- Drives a conveyor belt 136 mm wide and 1.5 mm thick, and helps to keep it in the middle.
- Datum: the roller's axis, and the middle of the belt.
- The belt slides on a bed whose top lies 18 mm above the axis; the roller must carry it on at that level.
- Bearing blocks stand at ±75 mm. The roller must not rub on them.
- A stainless journal enters each end: plug 28.05 mm in diameter and 25 mm long, with its inner end 45 mm from the middle.
- One journal is driven: 2.7 N m in normal work, 4 N m peak, at 200 rpm.
- Indoors, dry. The belt is changed now and then; the roller should outlast the cell.
- 60 a year.

The bed sets the diameter at 36 mm. At 140 mm long, the roller covers the 136 mm belt and stays 5 mm from each block.

Drawn 6061 tube with a 26 mm bore saves most of the boring. Each end is bored to 27.98 mm over 25 mm, so the journals press in with 0.07 mm of interference. The wall there is about 4 mm, and the fit presses with some 37 MPa. At a friction of 0.1 it holds 0.1 × 37 × π × 28² × 25 / 2 = 114 N m, far above the 4 N m peak, so no key or pin is needed. The wall's hoop stress is near 150 MPa, which 6061-T6 bears.

The outer 30 mm at each end tapers by 0.2 mm on the radius. This crown draws the belt back to the middle. A 0.5 mm chamfer starts each journal straight.

The model, in build123d:

```python
"""Return drive roller."""

from collections import namedtuple
from build123d import *

Profile = namedtuple("Profile", "size lip floor room")
P30 = Profile(30, 2.2, 9, 16.5)
LEAD_IN = 0.5
BEARING_D = 28
BEARING_SEAT = BEARING_D - 0.02
Conveyor = namedtuple("Conveyor", "x gap profile tail")
RETURN = Conveyor(160, 150, P30, 390)
ROLLER_D = 36
ROLLER_BORE = 26
ROLLER_SIDE = 5
CROWN = 0.2
CROWN_L = 30
JOURNAL_PLUG = 25


def half_section(points):
    """Half the section of a round piece about z, through (radius, z); a third number reaches that point by an arc of this radius."""
    with BuildSketch(Plane.XZ) as section:
        with BuildLine():
            for a, b in zip(points, points[1:] + points[:1]):
                RadiusArc(a[:2], b[:2], b[2]) if len(b) > 2 else Line(a[:2], b[:2])
        make_face()
    return section.sketch


def roller_half(conveyor):
    return conveyor.gap / 2 - ROLLER_SIDE


def roller_end(conveyor, deep):
    """The crown, and then the seat for a bearing or a journal."""
    half, r, seat = roller_half(conveyor), ROLLER_D / 2, BEARING_SEAT / 2
    return [(r, half - CROWN_L), (r - CROWN, half), (seat + LEAD_IN, half), (seat, half - LEAD_IN), (seat, half - deep), (ROLLER_BORE / 2, half - deep)]


conveyor = RETURN
deep = JOURNAL_PLUG

end = roller_end(conveyor, deep)
with BuildPart() as roller:
    revolve(half_section(end + [(x, -z) for x, z in end[::-1]]))

result = roller.part
```
